A small folding camera drone has a window across its nose. This part fills the window from behind and holds two lamps with their lenses. Datum: the centreline, at the rear face of the window's rim, level with the lamps.

- Lamp axes: 21.6 mm to each side, pointing forward.
- Lens: 3.3 mm across, with a 3.8 mm flange 1 mm thick; a tab 1 mm wide reaches 0.4 mm beyond the flange.
- Lamp: 3 mm LED, 3.8 mm flange, 5.16 mm long, put in from behind.
- Fingers on the top shell stand behind the lamps, 7.5 mm from the datum.
- Ribs of the shells back the part 1.3 mm behind the rim.
- Window: 24.7 mm to each side, 4.2 mm down at the lamps, 5.3 mm up at the centre; between the lamps the shell's bar closes it up to 1.7 mm.
- Shell inside: 25.2 mm to each side, 4.7 mm down at the lamps, about 6 mm up at the centre.
- The lower edge between the lamps must stay above −0.3 mm, the underside of the shell's bar in front of it.
- 100,000 a year.

The part has to fill a window and hold four small pieces in line, with shells already waiting to trap it. An ABS panel 1.1 mm thick fits the 1.3 mm between rim and ribs with 0.1 mm on each side, so it needs no fastener of its own.

It is injection moulded with the visible face in one mould half and both sockets drawn from the other. Each socket is about 4 mm inside with a wall of 1.0 to 1.1 mm, and ends 7.1 mm behind the front face, 0.3 mm short of the shell's finger. The 3.45 mm hole through the panel passes the lens but stops its flange. Lens and lamp then stack in one bore, and the finger closes it. A 1.6 mm slot in the socket's top takes the lens's tab.

The crown is cut to a flat 5.5 mm above the lamp axes. It is hidden behind the rim, and the gate's mark there has 0.5 mm of room under the roof.

The part in build123d (millimetres):

```python
"""Nose trim. The nose points to -y and z is up; the brief's datum lies at (0, -69.1, 41)."""

import math
from functools import cache
from build123d import *

WALL = 1.1
DRAFT = 0.7
PLAY = 0.1
LEAD_IN = 0.3
NOSE_Y = -70.2
TAIL_Y = 46.0
NOSE_HALF, NOSE_SPREAD, SHELL_CORNER, CROWN_SLOPE = 26.3, 0.02, 5.5, 0.042
ROOF = [(NOSE_Y - 1, 47.9), (-55, 49.0), (-35, 49.8), (-16, 49.6), (10, 47.5), (30, 44.7), (TAIL_Y + 1, 41.8)]
WING_Z = 35.2
BAR_Z = (40.7, 42.7)
BAR_HALF = 16.8
LOBE_X = 19.3
LOBE_INNER_R = 3.2
LOBE_OUTER_R = 4.6
LAMP_X = 21.6
LAMP_Z = 41.0
LENS_D = 3.3
LAMP_FLANGE = 3.8
LAMP_SOCKET_L = 7.4
LENS_TAB = (1.0, 0.4)  # width and reach of the tab that a lens is gated on; it lies in a slot of the socket, where the vestige stands free
TRIM_Y = NOSE_Y + WALL + PLAY
TRIM_TOP = 46.5  # a flat on the trim's crown, behind the rim, leaves the gate's vestige 0.5 of room under the roof
ADD = Mode.ADD
CUT = Mode.SUBTRACT
LOOSE = Mode.PRIVATE
SIDES = (1, -1)


def lean(height, draft=DRAFT):
    return height * math.tan(math.radians(draft))


def sketch(points):
    """A face through corners (x, y) or (x, y, radius)."""
    if sum(a[0] * b[1] - a[1] * b[0] for a, b in zip(points, [*points[1:], points[0]])) < 0:
        points = points[::-1]
    spots, corners, edges = [Vector(*p[:2]) for p in points], [], []
    for k, (point, spot) in enumerate(zip(points, spots)):
        if len(point) == 2:
            corners.append((spot,))
            continue
        back, ahead = (spots[k - 1] - spot).normalized(), (spots[(k + 1) % len(spots)] - spot).normalized()
        half = math.acos(back.dot(ahead)) / 2
        run = point[2] / math.tan(half)
        corners.append((spot + back * run, spot + (back + ahead).normalized() * (point[2] / math.sin(half) - point[2]), spot + ahead * run))
    for corner, following in zip(corners, corners[1:] + corners[:1]):
        if len(corner) == 3:
            edges.append(Edge.make_three_point_arc(*corner))
        if (corner[-1] - following[0]).length > 1e-6:
            edges.append(Edge.make_line(corner[-1], following[0]))
    return Face(Wire(edges))


def handed(points, side):
    return [(side * x, *rest) for x, *rest in points]


def symmetric(points):
    """The corners of the +x half, completed by their mirror images."""
    return [*points, *handed([p for p in points if p[0]], -1)[::-1]]


def rectangle(x0, x1, y0, y1, radius=0):
    return sketch([(x, y, radius) if radius else (x, y) for x, y in ((x0, y0), (x1, y0), (x1, y1), (x0, y1))])


def centred(width, length, at=(0, 0), radius=0):
    return rectangle(at[0] - width / 2, at[0] + width / 2, at[1] - length / 2, at[1] + length / 2, radius)


def feature(body, mode):
    return body if mode == LOOSE else add(body, mode=mode)


def pad(face, start, end, draft=0, mode=ADD, plane=Plane.XY):
    """Extrudes a sketch along the plane's normal from start to end; with draft it narrows toward the end."""
    body = extrude(face, abs(end - start), dir=(0, 0, 1), taper=draft, mode=LOOSE).solid()
    return feature(plane.offset(start).location * (body if end > start else body.mirror(Plane.XY)), mode)


def post(at, d, start, end, draft=DRAFT, mode=ADD, plane=Plane.XY, tip=0):
    """A round boss or hole, d across at its start, with a lead-in chamfer of tip at its end."""
    way, r = math.copysign(1, end - start), d / 2 - lean(abs(end - start), draft)
    rim = [(r, end - way * tip), (r - tip, end)] if tip else [(r, end)]
    place = plane.location * Pos(*at)
    return revolve(place * (Plane.XZ * sketch([(0, start), (d / 2, start), *rim, (0, end)])), Axis.Z.located(place), mode=mode)


def bore(at, d, start, end, mouth=0.2, plane=Plane.XY, draft=0):
    """A cored hole with a chamfered mouth at its start."""
    way, place = math.copysign(mouth, end - start), plane.location * Pos(*at)
    profile = sketch([(0, start), (d / 2 + mouth, start), (d / 2, start + way), (d / 2 - lean(abs(end - start), draft), end), (0, end)])
    return revolve(place * (Plane.XZ * profile), Axis.Z.located(place), mode=CUT)


ALONG_Y = Plane((0, 0, 0), x_dir=(0, 0, 1), z_dir=(0, 1, 0))  # sketches are (z, x)


def nose_half(y):
    return NOSE_HALF + NOSE_SPREAD * (y - NOSE_Y)


def roof_corners(y, top, wall):
    """The +x half of the roof: its round corner and its crown."""
    half, apex = nose_half(y) - wall, top - wall + 0.35
    return [(half - lean(6), apex - CROWN_SLOPE * half, SHELL_CORNER - wall), (0, apex, 400)]


@cache
def make_nose_trim():
    """The panel behind the nose's rim, with a socket for each lens and lamp."""
    wall = WALL + 0.15
    back = TRIM_Y + WALL
    with BuildPart() as part:
        lobe = [(BAR_HALF + 1.3, BAR_Z[0] + PLAY), (LOBE_X + 0.65 * wall + 0.1, WING_Z + wall, LOBE_INNER_R - wall), (NOSE_HALF - wall, WING_Z + wall, LOBE_OUTER_R - wall)]
        pad(sketch(symmetric([*lobe, *roof_corners(NOSE_Y, ROOF[0][1], wall)])), -TRIM_Y, -back, plane=Plane.XZ)
        split(bisect_by=Plane.XY.offset(TRIM_TOP), keep=Keep.BOTTOM)
        for side in SIDES:
            at = (LAMP_Z, side * LAMP_X)
            post(at, LAMP_FLANGE + 2.4, back, TRIM_Y + LAMP_SOCKET_L - 0.3, 0.5, plane=ALONG_Y)
            post(at, LAMP_FLANGE + 2.5 * PLAY, TRIM_Y + LAMP_SOCKET_L, back, 0.5, CUT, ALONG_Y)
            bore(at, LENS_D + 1.5 * PLAY, back, TRIM_Y, 0.1, ALONG_Y)
            pad(centred(LAMP_FLANGE, LENS_TAB[0] + 2 * LEAD_IN, (LAMP_Z + LAMP_FLANGE / 2, side * LAMP_X)), TRIM_Y + LAMP_SOCKET_L, back, 0.5, CUT, ALONG_Y)
    return part.part


result = make_nose_trim()
```
